A closer and several electric units are screwed to the back of a door frame's hollow head, whose 1.9 mm sheet is too thin to thread. This part, inside the head, gives them their threads.

Positions from the closer's centre, to the right and up, seen from the door's front:
- Closer: four M5 x 14 screws on 168 x 19 mm, through a 6 mm lug.
- Units: M4 x 10 screws at 402, 518, 557 and 743, on the centre line, through 3 mm lugs.
- Earth: an M4 x 8 screw at 785, on the same line, through 1.3 mm of lug and washer.
- Cable fittings: M12 x 1.5, with 8 mm of thread, at -175 and 310, 1.75 below the line. A 12.7 mm conduit ends behind each.
- The closer's arm loads its body with about 10 N m about the vertical, at every opening.
- Flat room in the head: from 25 below the line to 30 above it.
- 800 needed a year.

All the threads lie within about 12 mm of one line, so a single strip can hold them. One plate keeps the spacings right without jigging several small ones, and both conduit mouths butt on it.

I make it from 7.94 mm S235, 1,000 x 44 mm. After a 6 mm lug and the 1.9 mm sheet, an M5 x 14 screw has 6.1 mm left, or 1.2 diameters, and the plate takes all of it. In 4.76 mm plate it would hold by less than one diameter. The M12 fittings also get 6.1 mm, about four threads.

The 10 N m on the closer puts about 60 N on each pair of screws 168 mm apart, which is small; the thread length is there for repeated loading.

The outline is laser cut. The holes are drilled and tapped, as a burnt edge is hard on taps, and the threads are masked when the frame is powder coated.

CAD program (CadQuery, mm):

```python
"""Head plate. The origin is the plate's centre, 307 mm to the right of the closer's and level with it; y is up, and the face z = 0 lies on the head's back sheet."""

import cadquery as cq

FRAME_T = 1.9
HEAVY = 7.94
HEIGHT = 2100
CASING = 60
OPEN_Z = HEIGHT - CASING
CONDUIT_D = 12.7
FITTING_Z, CLOSER_X, HEAD_GLAND_X, CONTROLLER_X, SUPPLY_X, EARTH_X = 2050, 280, 590, 740, 930, 1065
CONTROLLER_L = 100
SUPPLY_L = 170
CLOSER_HOLES = [(x, z) for x in (-84, 84) for z in (-9.5, 9.5)]  # the closer's 168 x 19 pattern
CLOSER_SCREWS = [(CLOSER_X + x, FITTING_Z + z) for x, z in CLOSER_HOLES]
BOX_SCREWS = [(x + s * (l / 2 + 8), FITTING_Z) for x, l in ((CONTROLLER_X, CONTROLLER_L), (SUPPLY_X, SUPPLY_L)) for s in (-1, 1)]
HEAD_PLATE_X, HEAD_PLATE_L = 587, 1000
LOOP_X = 105
HEAD_GLAND_Z = OPEN_Z + FRAME_T + CONDUIT_D / 2
GLAND_D = 12
HEAD_THREADS = [(x, z, 5) for x, z in CLOSER_SCREWS] + [(x, z, 4) for x, z in BOX_SCREWS] + [(EARTH_X, FITTING_Z, 4)]
HEAD_THREADS += [(x, HEAD_GLAND_Z, GLAND_D) for x in (LOOP_X, HEAD_GLAND_X)]
w = HEAD_PLATE_L
h = 44
t = HEAVY
holes = [(x - HEAD_PLATE_X, z - FITTING_Z, d) for x, z, d in HEAD_THREADS]  # holes (x, y, thread)
r = 2

p = cq.Workplane("XY").rect(w, h).extrude(t).edges("|Z").fillet(r)
for x, y, d in holes:
    p = p.cut(cq.Workplane("XY").center(x, y).circle(d / 2).extrude(t))

result = p
```
